- End piece of an adjustable push link between a crank and a lever; each link has one at either end, joined by an M10 stud.
- Datum: the pin's axis.
- The crank or lever is 10 mm thick, with a rounded eye of 11 mm radius and a lined bush for a 10 mm pin. The pin's grip is 21.3 mm.
- The eye turns by up to about 56° in the piece: the crank's arm stands from 106° to 162° off the stud's direction.
- The crank is welded to a 30 mm shaft, whose axis lies 32 mm from the pin.
- The pins stand 69.2 mm apart; two lock nuts, each 5 mm thick and 16 mm across flats, must fit between the end pieces.
- The length is set in half turns of 0.75 mm and must then stay.
- Load: 1.8 kN in compression with the breaker closed; 10,000 strokes.
- Indoor, no regreasing.
- 7,200 a year.

A fork on both sides of the eye keeps the push central. I saw it from 20 mm square C45 bar, so the outside needs no machining but the nose chamfers named below; then it is milled, tapped, tumbled and zinc plated.

The slot is 11 mm wide, 0.5 mm clear on each side of the eye, and its floor lies 14 mm from the pin, 3 mm beyond the eye's radius. That leaves two legs of 4.5 mm. The 10 mm pin bears on 90 mm² of them, so 1.8 kN is only 20 MPa.

The body ends 26 mm from the pin. Two of them leave 17 mm of the link's length, enough for both lock nuts and a spanner's play. The M10 thread runs through the last 12 mm. The fork is symmetrical, so it fits again after every half turn.

The four nose edges that run along the pin have 4 mm chamfers, to clear the crank's weld. Square corners would reach 14.9 mm from the pin and pass the shaft only 2.1 mm clear, less than a 3 mm fillet weld takes up. The chamfered nose reaches 12.5 mm, which leaves 4.5 mm.

CAD program (CadQuery, mm):

```python
"""Link fork. Along z from its pin. Two on a stud make a push link: half a turn of a fork changes its length by 0.75."""

import cadquery as cq

LINK_X = 5.5
LINK_BAR = 20
LINK_NOSE = 11
LINK_NOSE_CHAMFER = 4  # clears the weld between crank and shaft
LINK_CROTCH = 14
LINK_FORK_END = 26

slot = (
    cq.Workplane("XY", origin=(0, 0, -LINK_NOSE))
    .rect(2 * LINK_X, LINK_BAR)
    .extrude(LINK_NOSE + LINK_CROTCH)
)
pin_hole = cq.Workplane("YZ").circle(10 / 2).extrude(LINK_BAR, both=True)
stud_hole = cq.Workplane("XY").circle(10 / 2).extrude(LINK_FORK_END)  # M10

fork = (
    cq.Workplane("XY", origin=(0, 0, -LINK_NOSE))
    .rect(LINK_BAR, LINK_BAR)
    .extrude(LINK_NOSE + LINK_FORK_END)
    .faces("<Z")
    .edges("|X")
    .chamfer(LINK_NOSE_CHAMFER)
    .cut(slot)
    .cut(pin_hole)
    .cut(stud_hole)
)

result = fork
```
